At the rear of each track of a pool cleaner runs a free wheel, which also has to keep the track tight, since both axles are fixed. The EPDM track is a loop 970 mm long at its neutral line, with a band 42 × 5 mm (modulus about 9 MPa) and 130 teeth, 3.5 mm high; as moulded its inside radius here is 37 mm, over a wrap of 169 degrees, and each run should pull with 10 to 20 N. From the inner face of the inner bearing, two 12 × 24 × 6 mm bearings fill the ends of a 22 mm span, the main teeth lie from 2 to 24 mm, and a second row from −6.5 to −1.5 mm. The wheel turns at 39 rpm in sandy water and may take 200 N when the cleaner is set down. Make 40,000 a year.

With fixed axles and no tensioner, the rim's size must do the stretching. I make it 39.4 mm in radius, 2.4 more than the moulded track. Over the wrap that adds 2.94 × 2.4 = 7.1 mm, or 0.7 % of the loop, and 210 mm² × 9 MPa × 0.0073 gives 14 N in each run.

The stretched teeth stand 7.51 mm apart. On the neutral radius of 41.9 mm, 35 grooves have a pitch of 7.52 mm, so the teeth drop in without climbing.

A 2.5 mm flange runs between the two rows of teeth and holds the track from both sides.

Injection-moulded acetal suits the sand and water, and it is stiff enough for 23.93 mm seats that grip the bearings. A 3 mm web and six ribs carry the load from rim to hub. The tool parts at the flange outside and in the web inside, so no slides are needed.

The part in CadQuery (millimetres):

```python
"""Idler, about its own axis, with z pointing outward. The inner face of the inner bearing lies at z = 7 (HUB_FROM)."""

from math import cos, degrees, radians, sin, tan
import cadquery as cq

WALL = 3
DRAFT = 0.7  # ribs, bosses and bores
GAP = 0.3  # between mouldings that only pass each other
REAR_Z = 45
TRACK_X = 178
LUG_H = 3
BAND = 5
COG_W = 22
COG_H = 3.5
REAR_COGS = 35
STRETCH = 2.4  # its rim is so much larger in radius than the track as moulded: 0.7 % of the length, about 14 N
REAR_RIM = REAR_Z - LUG_H - BAND + STRETCH
WHEEL_X, WHEEL_W, HUB_FROM, HUB_W, GUIDE_FLANGE = 158, 31.5, 7, 29, 2.5
BEARING_D, BEARING_W = 24, 6  # 6901, stainless with rubber seals
FACE = 12
UP = (0, 0, 1)
DOWN = (0, 0, -1)


def polar(r, angle):
    return r * cos(radians(angle)), r * sin(radians(angle))


def peg(at, way, d, length, draft=DRAFT):
    """A boss or a core pin of diameter d at its foot, narrowing by draft."""
    return cq.Solid.makeCone(d / 2, d / 2 - length * tan(radians(draft)), length, cq.Vector(*at), cq.Vector(*way))


def turned(profile):
    """A solid of revolution about z through (radius, z)."""
    return cq.Workplane("XZ").polyline(profile).close().revolve(360, (0, 0, 0), (0, 1, 0))


def cogged(radius, count, z0, z1):
    """A wheel's rim with grooves for the track's teeth, one of them on +x."""
    wires = []
    for z, d in ((z0, 0), (z1, (z1 - z0) * tan(radians(0.6)))):
        groove = [(radius - d, -2.3 - d), (radius - COG_H - GAP - d, -1.4 - d), (radius - COG_H - GAP - d, 1.4 + d), (radius - d, 2.3 + d)]
        points = [cq.Vector(*polar(r, 360 * k / count + degrees(v / r)), z) for k in range(count) for r, v in groove]
        wires.append(cq.Wire.makePolygon(points, close=True))
    return cq.Workplane(obj=cq.Solid.makeLoft(wires, True))


WEB_Z, RIM_FROM, RIM_WALL = FACE + 2, TRACK_X - COG_W / 2 - 0.5 - WHEEL_X, 2.5


def wheel(radius, cogs, ribs):
    """Grooved rim with a guide flange, web, ribs and a hub for two bearings, which the axle's shoulder and the side cover keep in."""
    inner, seat, mid = radius - COG_H - GAP - RIM_WALL, BEARING_D / 2 - 0.035, WEB_Z + WALL / 2
    flange = cq.Workplane("XY", origin=(0, 0, RIM_FROM - GUIDE_FLANGE)).circle(radius + 0.01).extrude(GUIDE_FLANGE)
    part = (
        cogged(radius, cogs, RIM_FROM, WHEEL_W)
        .union(flange)
        .cut(peg((0, 0, WEB_Z), DOWN, 2 * inner, 12, -DRAFT))
        .cut(peg((0, 0, WEB_Z + WALL), UP, 2 * inner - 0.5, 20, -0.6))
    )

    x0, x1, width = 13, inner + 1, 2.2
    height = HUB_W - 3 - (WEB_Z + 2)
    lean = height * tan(radians(0.6))
    rib = (
        cq.Workplane("XY", origin=((x0 + x1) / 2, 0, WEB_Z + 2))
        .rect(x1 - x0, width)
        .workplane(offset=height)
        .rect(x1 - x0 - 2 * lean, width - 2 * lean)
        .loft(ruled=True)
    )
    for k in range(ribs):
        part = part.union(rib.rotate((0, 0, 0), (0, 0, 1), (180 + 360 * k) / ribs))

    hub = turned([(0, HUB_FROM), (14.7, HUB_FROM), (14.9, mid), (14.7, HUB_W), (0, HUB_W)])
    low, high = HUB_FROM + BEARING_W, HUB_W - BEARING_W
    bore = turned([(0, HUB_FROM), (seat + 0.5, HUB_FROM), (seat, HUB_FROM + 0.5), (seat, low), (11, low), (10.9, mid), (11, high), (seat, high),
                   (seat, HUB_W - 0.5), (seat + 0.5, HUB_W), (0, HUB_W)])
    return part.union(hub).cut(bore)


result = wheel(REAR_RIM, REAR_COGS, 6)
```
